Fourteen infrared distance sensors let a floor robot see walls and stairs. Each needs a front piece that lets the light through, keeps dust out and holds the sensor's parts together. Datum: middle of its flat seat, z along the line of sight.
- Seat: a flat at z = 0, 20 x 12 mm in the bumper's wall and 14 mm round in the floor. Glued.
- Opening ahead of it: in the wall, a cone from 10.3 mm across at z = 0 to 7.8 mm at z = 2.2; in the floor, a plain 8.8 mm hole.
- Behind: a black baffle, 15.6 x 7.8 x 3.2 mm, with a 1 mm fin between emitter and receiver that runs forward as far as this piece allows. The baffle's gate stands up to 0.8 mm out at one end.
- Then a circuit board, 17.6 x 9 x 1.6 mm, whose back stays free for a plug.
- As little light as possible may pass from emitter to receiver inside the piece.
- It takes knocks with the bumper. 840,000 a year.

The main danger is light that runs through the clear piece from emitter to receiver and looks like a wall. So a slot 1.3 mm wide goes right through the front and the lens, and the baffle's fin stands in it out to the lens's face. The two halves of the lens stay joined by the box around them.

Left open, the slot does not keep dust out: the 1 mm fin leaves at least 0.15 mm open all round, and fine dust can pass that to the emitter and receiver. So epoxy seals the gap. Once the baffle is in and the board is glued in behind it, and before the piece is glued to its seat, a thick black epoxy is pressed into the gap from the front, and the lens and the flat front are wiped clean before it sets. The epoxy is safe on polycarbonate, and its black is carbon, which stops infrared too. It is free of silicone, which would smear onto the flat front and keep the seat's glue from holding. It also holds the baffle for good, so a faulty sensor is replaced whole.

Smoked polycarbonate passes infrared, looks dark and survives knocks. Moulding gives lens, box and slot in one shot, which 840,000 pieces a year call for.

The lens is 7.2 mm across at its shoulder and stands 2.1 mm out, so it enters both kinds of opening. Around it, the flat front of the box takes the glue.

From behind, a stepped pocket takes the baffle with 0.3 mm of play, then the board, flush with the rear edge at 6 mm depth. The front wall is 1.2 mm thick. Small recesses at both ends clear the baffle's gate, whichever way round it goes in.

CAD program (CadQuery, mm):

```python
"""Sensor cap. Passes infrared only."""

import math

import cadquery as cq

LENS_D = 7.2
LENS_R = 7.65
DRAFT, SLIM = 1, 0.6  # degrees on walls, and on ribs, bosses and cores
GATE_SINK = 0.8
CAP_W, CAP_H, CAP_DEPTH, CAP_STEP, CAP_FRONT = 20, 11.4, 6, 4.4, 1.2  # sensor cap
BAFFLE_W = 15.6
BAFFLE_H = 7.8
BAFFLE_FIN = 1
SENSOR_BOARD_W, SENSOR_BOARD_D = 17.6, 9


def oblong(w, d, r=0):
    outline = cq.Sketch().rect(w, d)
    return outline.vertices().fillet(r).reset() if r else outline


def raised(outline, root, tip, draft=DRAFT):
    """An outline at height root, extruded up to tip and narrowing by the draft on its way."""
    return cq.Workplane("XY", origin=(0, 0, root)).placeSketch(outline).extrude(tip - root, taper=draft)


def plate(outline, low, high):
    return cq.Workplane("XY", origin=(0, 0, low)).placeSketch(outline).extrude(high - low)


def lens():
    mid = LENS_D / 4
    return (
        cq.Workplane("XZ")
        .moveTo(0, 2.1)
        .lineTo(0, 0)
        .lineTo(LENS_D / 2 + 0.1, 0)
        .lineTo(LENS_D / 2, 1.2)
        .threePointArc((mid, 2.1 - LENS_R + math.sqrt(LENS_R**2 - mid**2)), (0, 2.1))
        .close()
        .revolve(360, (0, 0), (0, 1))
    )


cap = (
    raised(oblong(CAP_W + 0.3, CAP_H + 0.3, 1.5), -CAP_DEPTH, 0)
    .union(lens())
    .cut(plate(oblong(SENSOR_BOARD_W + 0.3, SENSOR_BOARD_D + 0.3, 0.6), -CAP_DEPTH, -CAP_STEP))
    .cut(raised(oblong(BAFFLE_W + 0.3, BAFFLE_H + 0.3, 0.6), -CAP_STEP, -CAP_FRONT))
    .cut(raised(oblong(BAFFLE_W + 2 * GATE_SINK, 4), -CAP_STEP, 2 - CAP_STEP))  # room for the baffle's gate, whichever way round it goes in
    .cut(raised(oblong(BAFFLE_FIN + 0.3, BAFFLE_H), -CAP_FRONT, 2.2, draft=SLIM))  # for the baffle's fin; black epoxy seals the gap round it
)

result = cap
```
